One side of the fork in which a finger lever turns, on a hand-worn controller. Datum: the lever's pivot axis, with "ahead" toward the fingertip.

- Pivot: a 3 mm steel shoulder. It leaves up to 3.6 mm for this part's thickness.
- Deck: 3 mm thick, its top 9.5 mm below the axis. It has a slot 4.2 mm long and 3.3 wide, centred 7 mm behind the axis, and a 2.3 mm hole 0.5 mm behind it. An M2 screw comes up through the hole and reaches 4.5 mm above the deck.
- Load: 13 N of lift at the pivot. The screw is tightened to 70 N and must be turned from below only.
- A rod's eye, 6.5 mm across, passes in this part's plane. Its centre moves on a 10 mm radius from 112° to 36° above straight ahead. The rod runs back from it over this part: its neck narrows from the eye to 2.9 mm wide, 7.3 mm behind the eye's centre, then widens to a 4 mm shank at 11.5 mm, and at 36° the rod rises about 9° toward the rear.
- A folded link lies 11 mm ahead at deck level.
- Quantity: 15,000 a year.

A flat plate standing on edge does this job, laser-cut from 3 mm acrylic. A 4 mm tab in the deck's slot keeps it from turning, and the screw holds it down.

Acrylic takes no M2 thread in its edge, so a square nut lies in a T-shaped slot. The pocket is 4.2 mm wide for a 4 mm nut, and its flanks stop the nut from turning. Under the nut are 3 mm of acrylic. Between screw slot and corner reliefs the nut bears on 0.84 mm each side, so 70 N gives 70 / (2 × 0.84 × 3) = 14 MPa. Round reliefs of 0.5 mm radius at the loaded corners keep cracks from starting there.

The top is 3.9 mm above the axis, which leaves 2.3 mm over the 3.2 mm hole. The front corner is rounded to 6.5 mm. At the end of the travel the rod's eye clears it by about 1 mm, and the neck behind the eye by 0.6 mm. A square corner would be hit. The front edge, at 8 mm, stays 3 mm behind the folded link.

The part in OpenSCAD (millimetres):

```openscad
// Knuckle bracket, drawn lying flat: the pivot axis is the z axis, x points ahead and y points up from the deck.

$fn = 96;
eps = 0.01;

SHEET = 3;  // extruded acrylic, ordered within 5%
PIVOT_H = 9.5;
BRACKET_REAR = -9.5;
BRACKET_FRONT = 8;
BRACKET_TOP = 3.9;
BRACKET_R = 4.5;
BRACKET_NOSE_R = 6.5;
TAB_U = -7;
TAB_W = 4;
NUT_LAND = 3;
NUT_POCKET = [4.2, 2];
SCREW_SLOT = 2.1;
NUT_RELIEF_R = 0.5;
NUT_RELIEF_PITCH = 4.7;
NUT_RELIEF_RISE = 0.2;
BRACKET_SCREW_U = -0.5;
PIVOT_HOLE = 3.2;

half = NUT_POCKET[0] / 2;
floor_y = NUT_LAND - PIVOT_H;

// A rectangle between two opposite corners, with its top corners rounded.
module round_top(low, high, r_left, r_right) {
    hull() {
        translate(low)
            square([high[0] - low[0], high[1] - low[1] - max(r_left, r_right)]);
        translate([low[0] + r_left, high[1] - r_left])
            circle(r_left);
        translate([high[0] - r_right, high[1] - r_right])
            circle(r_right);
    }
}

module nut_pocket() {
    round_top([-half, 0], [half, NUT_POCKET[1]], NUT_RELIEF_R, NUT_RELIEF_R);
    // round reliefs keep cracks from starting beside the nut
    for (side = [-1, 1])
        translate([side * NUT_RELIEF_PITCH / 2, NUT_RELIEF_RISE])
            circle(NUT_RELIEF_R);
}

linear_extrude(SHEET)
    difference() {
        union() {
            round_top([BRACKET_REAR, -PIVOT_H], [BRACKET_FRONT, BRACKET_TOP], BRACKET_R, BRACKET_NOSE_R);
            translate([TAB_U - TAB_W / 2, -PIVOT_H - (SHEET - 0.2)])
                square([TAB_W, SHEET - 0.2 + eps]);
        }
        translate([BRACKET_SCREW_U - SCREW_SLOT / 2, -PIVOT_H - eps])
            square([SCREW_SLOT, NUT_LAND + 2 * eps]);
        translate([BRACKET_SCREW_U, floor_y])
            nut_pocket();
        circle(PIVOT_HOLE / 2);
    }
```
